The electronics of a wireless touch sensor ride on the back of a robotic fingertip and need an open box. Datum: the centre of its floor's outer face; X along the longer side, Z into the box.

- Circuit board: 27 x 17 x 0.8 mm, dropped in from the open side, with 1.5 mm free under it. A tongue 9 mm wide at X −3.5 carries a slide switch and reaches to Y −9.8. A USB micro-B socket at X 8 faces the same side and needs an opening of 8.6 x 3.2 mm.
- A lid closes the box. A cell and tape, 5.5 mm together, hang from it, and 3 mm must stay free above the board. The lid has two snap legs, 3 mm wide: at X 9 on the +Y wall and X −11.3 on the −Y wall. They hook at Z 7.2.
- The fingertip's carrier has two 2 mm pegs, at (−1.35, 3.59) and (−0.58, −4.38), for gluing.
- Two 0.5 mm leads enter through the floor at (8.2, 0).
- As light as practical; 20 a year.

Small ledges, windows and an open side at this volume suit PA12 printed from powder. The walls are 1.2 mm, to keep the weight on the finger low.

Inside, the box is 27.6 x 17.6 mm, so the board has 0.3 mm all round. Four corner ledges carry it at Z 2.7, which leaves 1.5 mm above the floor. The rim is at Z 12.3. With the board's top at 3.5 and 5.5 mm of cell and tape, 3.3 mm stays free for parts and leads.

The board's tongue reaches into the wall, so a closed port would keep the board from dropping in. The −Y wall is therefore open up to the rim, from the switch to the USB socket, and the lid has to fill the rest.

Two windows, 3.6 mm wide, take the lid's hooks; pressing the legs in through them opens the box. The peg holes are 2.4 mm, which leaves room for glue. The leads pass a 2.2 mm hole. The floor's outer edge has a 0.8 mm chamfer.

CAD program (CadQuery, mm):

```python
"""Module housing."""

import cadquery as cq

GAP = 0.3  # play round the board's tongue and the lid's hooks, and from the board's top down to the wall's edge at the USB socket
CARRIER_HALF = 8.6
PEGS, PEG_D, PEG_PLAY = (-4, 4), 2, 0.4  # glued
BOX, BOX_WALL, BOX_R, BOX_EDGE = (30, 20, 13.5), 1.2, 1.5, 0.8
BOX_AT, BOX_TURN = (0.3, -1), 5.5
LEAD_HOLE_X, LEAD_HOLE = 8.2, 2.2  # in the floor, for the two leads
BOARD_T = 0.8
BOARD_Z = 2.7
BOARD_TONGUE = (9, 1.3)
USB_X, USB_W, USB_H, SWITCH_X, SWITCH_H = 8, 8.6, 3.2, -3.5, 2  # USB micro B
LEG_X = (9, -11.3)
LEG_W = 3
LEG_CATCH = 7.2
LEG_END = 5.8


def brick(x, y, z):
    """A box between two values on each axis."""
    size = [abs(b - a) for a, b in (x, y, z)]
    return cq.Workplane().box(*size, centered=False).translate((min(x), min(y), min(z)))


def rod(d, start, way, length):
    return cq.Solid.makeCylinder(d / 2, length, cq.Vector(*start), cq.Vector(*way))


HOUSING = (
    cq.Location((BOX_AT[0], -CARRIER_HALF, BOX_AT[1]))
    * cq.Location((0, 0, 0), (0, 1, 0), BOX_TURN)
    * cq.Location(cq.Plane((0, 0, 0), xDir=(0, 0, -1), normal=(0, -1, 0)))
)
LID_Z = BOX[2] - BOX_WALL
ROOM = (BOX[0] / 2 - BOX_WALL, BOX[1] / 2 - BOX_WALL)  # half sizes inside the housing
PORTS = (SWITCH_X, BOARD_TONGUE[0] + 2 * GAP, SWITCH_H), (USB_X, USB_W, USB_H)  # middle, width and height above the board; plug and switch are reached through them from the -Y side
PORT_GATE = (SWITCH_X - PORTS[0][1] / 2, USB_X + USB_W / 2)  # the gap in the housing's -Y wall, which the lid closes round them

wide, high = ROOM
housing = (
    cq.Workplane()
    .box(BOX[0], BOX[1], LID_Z, centered=(True, True, False))
    .edges("|Z")
    .fillet(BOX_R)
    .faces("<Z")
    .edges()
    .chamfer(BOX_EDGE)
)

# the room, with a ledge for the board in each corner
ledges = cq.Workplane().rarray(2 * wide, 2 * high, 2, 2).rect(4, 3).extrude(BOARD_Z)
room = brick((-wide, wide), (-high, high), (BOX_WALL, LID_Z)).cut(ledges)
housing = housing.cut(room)

housing = housing.cut(brick(PORT_GATE, (-high, -BOX[1]), (BOARD_Z + BOARD_T - GAP, LID_Z)))
housing = housing.cut(brick((PORT_GATE[0], PORT_GATE[0] + PORTS[0][1]), (-high, -BOX[1]), (BOARD_Z, LID_Z)))
for x, side in zip(LEG_X, (1, -1)):
    housing = housing.cut(brick((x - LEG_W / 2 - GAP, x + LEG_W / 2 + GAP), (0, side * BOX[1]), (LEG_END - GAP, LEG_CATCH + GAP)))
for x in PEGS:
    peg = rod(PEG_D + PEG_PLAY, (x, 0, 0), (0, -1, 0), CARRIER_HALF + BOX_WALL + 0.1)
    housing = housing.cut(cq.Workplane(obj=peg.moved(HOUSING.inverse)))
housing = housing.cut(cq.Workplane(obj=rod(LEAD_HOLE, (LEAD_HOLE_X, 0, 0), (0, 0, 1), BOX_WALL)))

result = housing
```
